Two brass blocks, one of them at up to 300 °C, float on a bag sealer's belt and need a fixed shelf above them, held only from the machine's upright plate behind, to carry their guides and limit their lift. Counted along the machine from the first guide, four bushes with 10.04 mm press stubs stand at 0, 78, 115 and 200 mm, and screw heads of 8 mm must come out upward at 53 and 171.5 mm, all 46 mm ahead of the plate; at 39 and 157.5 mm a tongue of 7 x 1.5 mm passes up, its middle 49.75 mm ahead, and its 16 mm wide shoulders must stop under the shelf, 8.5 mm above the resting blocks. The upright plate has M4 threads at 18, 96 and 182 mm, 19.5 mm above the blocks, a belt runs 23 mm above them at 38.5 to 53.5 mm ahead, and four springs push the shelf up with 5.8 N each; 3,000 a year.

A shelf held along one edge needs only one bend. It is laser-cut from 3 mm S235, which the hot block 8.5 mm below doesn't harm, and zinc plated.

The flange stands 17 mm up against the plate, well behind the belt, with its three screw holes 11 mm above the shelf's underside. The springs load it lightly: 4 x 5.8 N x 46 mm on a flange 201 mm long gives 1067 / 302 = 3.5 MPa. The 3 mm also gives the pressed bushes their grip, but their stubs are only 0.04 mm larger than the holes, and a laser holds a hole to about 0.1 mm. So the four bush holes are cut at 9.7 mm and reamed to 10 H7 after plating.

The shelf reaches 58 mm forward, which leaves 7 mm of metal ahead of the 10 mm bush holes. Each tongue has a slot of 11 x 3 mm: it passes freely, but its 16 mm shoulders can't, so the shelf's underside is the stop. Two 9 mm holes let the 8 mm screw heads out, so that a block can be freed with the shelf in place.

CAD program (FreeCAD, mm):

```python
"""Upper holding plate.

x = 0 lies 30 mm along the machine from the first guide, y = 0 is the upright plate's face, with the shelf toward -y,
and z = 0 is the shelf's underside, 8.5 mm above the resting blocks.
"""

import math
import FreeCAD as App
import Part
from FreeCAD import Vector

CLEAR_M4 = 4.5
SEAM_AHEAD = 46
SHELF_T = 3
SHELF_AHEAD = 58
COOL_X = -47
COOL_POSTS = (17, 95)
HEAT_X = 73
HEAT_POSTS = (12, 97)
POSTS = [COOL_X + x for x in COOL_POSTS] + [HEAT_X + x for x in HEAT_POSTS]
HANGERS = [COOL_X + sum(COOL_POSTS) / 2, HEAT_X + sum(HEAT_POSTS) / 2]
SHELF_X = (-40, 184)
SHELF_SCREWS, SHELF_SCREW_UP, SHELF_ROOT, HANGER_SLOT, DRIVER_HOLE = (-12, 66, 152), 11, 9, (11, 3), 9
HANGER_AHEAD = 4.5
HANGER_T = 1.5
HANGER_SCREW = 14
TAB_AHEAD = SEAM_AHEAD + HANGER_AHEAD - HANGER_T
GUIDE_HOLE = 10


def fold(root, up, t, start, end):
    """A sheet from y = -root that turns up at y = 0; the bend has an inside radius of t."""
    def at(y, z):
        return Vector(start, y, z)

    s = math.sqrt(0.5)
    section = Part.Wire([
        Part.LineSegment(at(-root, 0), at(-2 * t, 0)).toShape(),
        Part.Arc(at(-2 * t, 0), at(-2 * t + 2 * t * s, 2 * t - 2 * t * s), at(0, 2 * t)).toShape(),
        Part.LineSegment(at(0, 2 * t), at(0, up)).toShape(),
        Part.LineSegment(at(0, up), at(-t, up)).toShape(),
        Part.LineSegment(at(-t, up), at(-t, 2 * t)).toShape(),
        Part.Arc(at(-t, 2 * t), at(-2 * t + t * s, 2 * t - t * s), at(-2 * t, t)).toShape(),
        Part.LineSegment(at(-2 * t, t), at(-root, t)).toShape(),
        Part.LineSegment(at(-root, t), at(-root, 0)).toShape(),
    ])
    return Part.Face(section).extrude(Vector(end - start, 0, 0))


def holes(places, d, depth, direction=Vector(0, 0, 1)):
    return [Part.makeCylinder(d / 2, depth, Vector(*p), direction) for p in places]


def slots(places, length, width, depth):
    r = width / 2
    a = length / 2 - r
    cutters = []
    for x, y in places:
        section = Part.Wire([
            Part.LineSegment(Vector(x - a, y - r, 0), Vector(x + a, y - r, 0)).toShape(),
            Part.Arc(Vector(x + a, y - r, 0), Vector(x + a + r, y, 0), Vector(x + a, y + r, 0)).toShape(),
            Part.LineSegment(Vector(x + a, y + r, 0), Vector(x - a, y + r, 0)).toShape(),
            Part.Arc(Vector(x - a, y + r, 0), Vector(x - a - r, y, 0), Vector(x - a, y - r, 0)).toShape(),
        ])
        cutters.append(Part.Face(section).extrude(Vector(0, 0, depth)))
    return cutters


def holding_plate(right):
    left = SHELF_X[0]
    wall = fold(SHELF_ROOT, SHELF_SCREW_UP + 6, SHELF_T, left, SHELF_SCREWS[-1] + 9)
    shelf = Part.makeBox(right - left, SHELF_AHEAD - SHELF_ROOT, SHELF_T, Vector(left, -SHELF_AHEAD, 0))
    # every upright edge but the one where the wall's end runs on
    corners = [e for e in shelf.Edges
               if e.BoundBox.ZLength > SHELF_T / 2 and e.BoundBox.XLength < 1 and e.BoundBox.YLength < 1
               and (e.CenterOfMass.x > left + 1 or e.CenterOfMass.y < -SHELF_ROOT - 1)]
    shelf = shelf.makeFillet(3, corners)
    plate = wall.fuse(shelf).removeSplitter()
    return plate.cut(holes([(x, 0, SHELF_SCREW_UP) for x in SHELF_SCREWS], CLEAR_M4, SHELF_T, Vector(0, -1, 0)))


part = holding_plate(POSTS[-1] + GUIDE_HOLE)
part = part.cut(holes([(x, -SEAM_AHEAD, 0) for x in POSTS], GUIDE_HOLE, SHELF_T))
part = part.cut(holes([(x + HANGER_SCREW, -SEAM_AHEAD, 0) for x in HANGERS], DRIVER_HOLE, SHELF_T))  # the hanger's screw comes out here, and frees the block
part = part.cut(slots([(x, -TAB_AHEAD - HANGER_T / 2) for x in HANGERS], *HANGER_SLOT, SHELF_T))

result = part
Part.show(result)
```
